Each wheel axle of a 105 kg skid-steered robot runs in one of these, mounted from outside on a 3 mm side panel with a 56.6 mm opening and four M6 screws on a 78 mm circle into a 6.35 mm ring behind it. Counted outward from the panel's face, it holds two 6004 bearings (42 mm outside, 12 wide) at -9 to 3 and 25 to 37 mm, and a 42 × 7 mm shaft seal at 40 to 47 mm. In a hard turn the wheel, 68 mm out, presses up with 257 N, pulls up to 170 N along the ground and up to 155 N sideways at 165 mm below the axle, while a belt pulls 750 N at 35 mm inside the panel. Mud and water reach it, and twelve are needed a year.

The inner bearing has the worst of it. Upright forces give it (257 × 71 + 155 × 165) / 34 − 257 = 1030 N; belt and traction add up to 1640 N across, so together just under 2 kN, well within a 6004. What matters is that both seats are in line, so I bore them in one chucking, from the outside, at one diameter of 41.98 mm for a light press.

A 3 mm lip with a 36 mm bore stops the inner bearing at -9 mm. Outside, a groove 44.5 × 1.85 mm takes a circlip that holds the outer bearing against side forces, and the same bore carries on to 48 mm for the seal.

The body is 56 mm across, so it passes the panel and the ring, and a 94 × 10 mm flange takes the screws. 6061-T6 turns well and needs no coat on its seats.

The part in FreeCAD (millimetres):

```python
"""Bearing housing."""

import math
import FreeCAD as App
import Part
from FreeCAD import Vector

CLEAR = {3: 3.4, 4: 4.5, 5: 5.5, 6: 6.6, 8: 9}
BEARINGS = {"6004": (20, 27, 42, 12), "6800": (10, 12.9, 19, 5), "626": (6, 10.2, 19, 6)}  # bore, inner ring, outside, width
SEAT_GRIP = 0.02  # outer rings in aluminium sit N7
HOUSING_D = 56
FLANGE_D = 94
FLANGE_T = 10
FLANGE_PCD = 78
HOUSING_IN = -12
SEAT_IN = -9
SEAT_OUT = 37
HOUSING_OUT = 48
LIP_D = 36
CLIP_GROOVE = (44.5, 1.85)  # DIN 472, 42 x 1.75
Z = Vector(0, 0, 1)


def polar(r, angle):
    return r * math.cos(math.radians(angle)), r * math.sin(math.radians(angle))


def circle(d, count=4, start=45):
    """Places on a pitch circle."""
    return [polar(d / 2, start + 360 * k / count) for k in range(count)]


def rod(d, start, along, length):
    return Part.makeCylinder(d / 2, length, Vector(*start), along)


def turned(section):
    """A body of revolution about z from its (radius, z) section."""
    points = [Vector(r, 0, z) for r, z in section]
    face = Part.Face(Part.makePolygon(points + points[:1]))
    return face.revolve(Vector(0, 0, 0), Z, 360)


def steps(*sizes, edge=0.5):
    """A turned contour from (diameter, from z, to z) steps, with its outer corners broken; a negative edge gives a bore."""
    points = []
    for k, (d, a, b) in enumerate(sizes):
        free = [j in (-1, len(sizes)) or (d - sizes[j][0]) * edge > 2.5 * edge * edge for j in (k - 1, k + 1)]
        points += [(d / 2 - edge, a), (d / 2, a + abs(edge))] if free[0] else [(d / 2, a)]
        points += [(d / 2, b - abs(edge)), (d / 2 - edge, b)] if free[1] else [(d / 2, b)]
    return points


BEARING_D = BEARINGS["6004"][2]
SEAT_D = BEARING_D - SEAT_GRIP
HOUSING_OUTSIDE = steps((HOUSING_D, HOUSING_IN, 0), (FLANGE_D, 0, FLANGE_T), (HOUSING_D, FLANGE_T, HOUSING_OUT))
HOUSING_BORE = steps((LIP_D, HOUSING_IN, SEAT_IN), (SEAT_D, SEAT_IN, HOUSING_OUT), edge=-0.5)
HOUSING_HOLES = [rod(CLEAR[6], (x, y, 0), Z, FLANGE_T + 3) for x, y in circle(FLANGE_PCD)]

housing = turned(HOUSING_OUTSIDE + HOUSING_BORE[::-1])
housing = housing.cut(rod(CLIP_GROOVE[0], (0, 0, SEAT_OUT), Z, CLIP_GROOVE[1]))
housing = housing.cut(HOUSING_HOLES)

result = housing
Part.show(result)
```
